This plate is screwed to a door and holds the free end of a security chain. Datum: the axis of a push button, on the plate's front face; distances run toward the door's edge.

- The button's bush has a 6.2 mm spigot and an 8 mm shoulder.
- A slider enters at 17 mm and runs to a stop at 64.5 mm. Its foot is 10.5 mm across and 1.6 mm thick, its neck 7.75 mm across and 1.9 mm long, its collar 13 mm across.
- Behind the face a catch 18 mm wide, from −12 to 22.5 mm, moves in and out; the plate must keep it from turning. Pressed, its fixing reaches 6.9 mm behind the face.
- Screws are 4 mm countersunk, with 8 mm, 90° heads.

The chain pulls the slider with 500 N, 7 mm above the face and 35° outward. The door is flat and gets no recess. Room is 140 × 25 mm. The hall is damp. We need 100,000 a year.

The catch needs 6.9 mm behind the face and the door gets no recess, so the plate is a tray, drawn from 1.6 mm stainless 304 and 7.5 mm high. That leaves 0.6 mm under the catch's fixing. At 22 mm wide it is 18.8 mm inside, at least 0.3 mm clear on each side of the catch, and its rims stop the catch from turning.

An 11 mm hole passes the foot with 0.25 mm all round. The 8 mm slot leaves the foot 1.25 mm of lip on each side, and its round end stops the neck. The sheet leaves 0.3 mm of play in the 1.9 mm neck. Hole and slot are pierced after the draw, so they keep their shape.

A 90° countersink for these screws would be 1.85 mm deep, more than the sheet, so the seats are pressed dimples, 9 mm from each end. Corners of 5.5 mm in plan let the sheet draw. The 2.5 mm edge is only 0.9 mm inside, about half the sheet and too sharp for the draw itself, so the tray is drawn with a rounder edge and struck to size before it is pierced.

The part in CadQuery (millimetres):

```python
"""Track. Its top end, at y = 0, is the one far from the door's edge; z = 0 is the door's face.

The button's axis is at y = -34.5 and the plate's front face at z = 7.5; the door's edge lies toward -y.
"""

import math
import cadquery as cq

SHEET = 1.6
PLATE_W, PLATE_H = 22, 7.5
CORNER_R, EDGE_R = 5.5, 2.5
SCREW_D, SINK_D = 4.5, 8.2  # for 4 mm countersunk wood screws with 90 degree heads
SCREW_END = 9
DIMPLE_H = 1.8
ENTRY_D, SLOT_W = 11, 8
TRACK_L = 122
BUTTON_AT, ENTRY_AT, TRAVEL = 34.5, 51.5, 47.5
TRACK_SCREWS = (SCREW_END, TRACK_L - SCREW_END)
GUIDE_HOLE = 6.3
NECK_D = SLOT_W - 0.25
SLOT_L = TRAVEL - (SLOT_W - NECK_D) / 2  # the neck lies against the slot's end


def dimple_mouth(inset):
    """A dimple's radius where it leaves the tray's face, or the back of that face."""
    return SINK_D / 2 + inset * math.tan(math.pi / 8)


def tray_form(length, screws, inset=0):
    """A tray's outside as a solid, or its inside, one sheet further in; the rim lies on z = 0 and the top end on y = 0."""
    height = PLATE_H - inset
    form = (
        cq.Workplane("XY", origin=(0, -length / 2, 0))
        .box(PLATE_W - 2 * inset, length - 2 * inset, height, centered=(True, True, False))
        .edges("|Z")
        .fillet(CORNER_R - inset)
        .faces(">Z")
        .edges()
        .fillet(EDGE_R - inset)
    )
    mouth = dimple_mouth(inset)
    for at in screws:
        form = form.cut(
            cq.Solid.makeCone(mouth - DIMPLE_H, mouth, DIMPLE_H, pnt=cq.Vector(0, -at, height - DIMPLE_H))
        )
    return form


def tray(length, screws):
    """A drawn tray with a pierced dimple for each screw."""
    holes = cq.Workplane("XY").pushPoints([(0, -at) for at in screws]).circle(SCREW_D / 2).extrude(PLATE_H)
    return tray_form(length, screws).cut(tray_form(length, screws, SHEET)).cut(holes)


def keyhole(at, length):
    """The entry hole with the slot that runs down from it."""
    entry = cq.Workplane("XY").center(0, -at).circle(ENTRY_D / 2).extrude(PLATE_H)
    slot = (
        cq.Workplane("XY")
        .center(0, -at - length / 2)
        .slot2D(length + SLOT_W, SLOT_W, 90)
        .extrude(PLATE_H)
    )
    return entry.union(slot)


guide_hole = cq.Workplane("XY").center(0, -BUTTON_AT).circle(GUIDE_HOLE / 2).extrude(PLATE_H)

result = tray(TRACK_L, TRACK_SCREWS).cut(keyhole(ENTRY_AT, SLOT_L)).cut(guide_hole)
```
